An elbow joint on a robot turns from -155° to +80°, and this part must halt it about 1° beyond each end by catching a round buffer 32 mm in diameter, whose centre travels at 99 mm radius and which hits with 16 kN. It sits on a gearbox flange 160 mm across, round a nose of 124 mm; from the gearbox axis, with 0° where the buffer stands at joint zero and plus anticlockwise as seen from the arm, the way the buffer goes as the joint turns towards +80°, sixteen M6 screws lie on a 146 mm circle from 11.25° on, two 6 mm dowels stand 8 mm proud at ±90° on that circle, and a 6 mm setting pin must pass at 22.5°. The moving arm's face is 16 mm above the flange, the buffer reaches down to 1 mm above it, and 300 are needed each year.

The gearbox's own screws are already there, so I clamp a ring under all sixteen and give it two noses. At 12 mm thick it leaves 4 mm to the arm and meets the buffer over 11 mm of its height. Counterbores sink the screw heads and leave 5 mm under them.

Each nose is 16 mm wide. For the buffer to touch 1° late, its centre line must lie 1 + asin(24 / 99) = 15° beyond the end of travel, so the noses stand at -170° and 95°. The buffer meets the flank at 96 mm radius, 12 mm outside the root's fillet: 16,000 × 12 / (12 × 16² / 6) = 375 MPa. Mild steel would bend; tempered 42CrMo4 yields at about 750.

The ring is laser-cut from tempered plate. Its bore is then finished to fit the gearbox's nose, which centres it. The dowels enter blind holes from below, so they can't work out.

The model, in CadQuery:

```python
"""J3 stop."""

import math
import cadquery as cq

RANGE = {"J1": (-170, 170), "J2": (-85, 120), "J3": (-155, 80), "J4": (-180, 180), "J5": (-135, 135), "J6": (-360, 360)}
ZERO_PIN = 6  # J1 to J3 are zeroed by a setting pin in reamed holes of their two castings, J4 to J6 by a setting block on the tool flange
STOP_DOWEL_PLAY = 0.1
LEAD_IN = 0.4  # chamfer of seats and spigots
CLEARANCE = {3: 3.4, 4: 4.5, 5: 5.5, 6: 6.6, 8: 9, 10: 11, 12: 13.5, 16: 18}
HEAD = {3: (5.5, 2.5), 4: (7, 3), 5: (8.5, 4), 6: (10, 5), 8: (13, 6), 10: (16, 8), 12: (18, 10), 16: (24, 14)}  # ISO 4762: head, key


def polar(radius, degrees):
    return radius * math.cos(math.radians(degrees)), radius * math.sin(math.radians(degrees))


FLANGE, CIRCLE, COUNT, SCREW, OUTPUT = 160, 146, 16, 6, 112  # the J3 reducer
BUFFER_D = 32
TRAVEL, RADIUS, NOSE, DOWEL = RANGE["J3"], 99, 16, 6  # the buffer's way in degrees, the radius of its path, the width of the ring's noses
STOP_HEIGHT, STOP_GRIP, DOWEL_IN_RING, OVERRUN = 12, 5, 8, 1
CASE_NOSE = OUTPUT + 12
ZERO_SPOT = polar(CIRCLE / 2, 360 / COUNT)  # where the setting pin passes between two case screws


def stop_ring():
    """A ring with a nose beyond each end of the buffer's way."""
    rim, half, tip = FLANGE / 2 + 1, NOSE / 2, RADIUS + 2
    beyond, blend = OVERRUN + math.degrees(math.asin((half + BUFFER_D / 2) / RADIUS)), math.asin((half + 6) / rim)
    root, first, second = (rim - half * math.sin(blend)) / math.cos(blend), TRAVEL[0] - beyond, TRAVEL[1] + beyond
    blend = math.degrees(blend)

    outline = cq.Workplane("XY").moveTo(*polar(rim, first - blend))
    for here, following in ((first, second), (second, first + 360)):
        for x, y in ((root, -half), (tip, -half), (tip, half), (root, half)):
            outline = outline.lineTo(*polar(math.hypot(x, y), here + math.degrees(math.atan2(y, x))))
        outline = outline.lineTo(*polar(rim, here + blend))
        outline = outline.threePointArc(polar(rim, (here + following) / 2), polar(rim, following - blend))
    ring = outline.close().extrude(STOP_HEIGHT)

    def reach(edge):
        return math.hypot(edge.Center().x, edge.Center().y)

    ring = ring.edges("|Z").filter(lambda e: reach(e) > RADIUS).fillet(2)  # tips of the noses
    return ring.edges("|Z").filter(lambda e: abs(reach(e) - math.hypot(root, half)) < 0.01).fillet(4)  # roots of the noses


top = (0, 0, STOP_HEIGHT)

# Bore with its lead-in
part = (
    stop_ring()
    .faces(">Z").workplane(origin=top)
    .hole(CASE_NOSE)
    .edges(cq.selectors.NearestToPointSelector(top))
    .chamfer(LEAD_IN)
)

# Screw holes, their counterbores, and the way for the setting pin
part = (
    part.faces(">Z").workplane(origin=top)
    .polarArray(CIRCLE / 2, 180 / COUNT, 360, COUNT)
    .cboreHole(CLEARANCE[SCREW], HEAD[SCREW][0] + 1, STOP_HEIGHT - STOP_GRIP)
    .faces(">Z").workplane(origin=top)
    .pushPoints([ZERO_SPOT])
    .hole(CLEARANCE[ZERO_PIN])
)

# Blind holes that shut the dowels in
dowels = (
    cq.Workplane("XY")
    .pushPoints([(0, CIRCLE / 2), (0, -CIRCLE / 2)])
    .circle((DOWEL + STOP_DOWEL_PLAY) / 2)
    .extrude(DOWEL_IN_RING + 0.3)
)

result = part.cut(dowels)
```
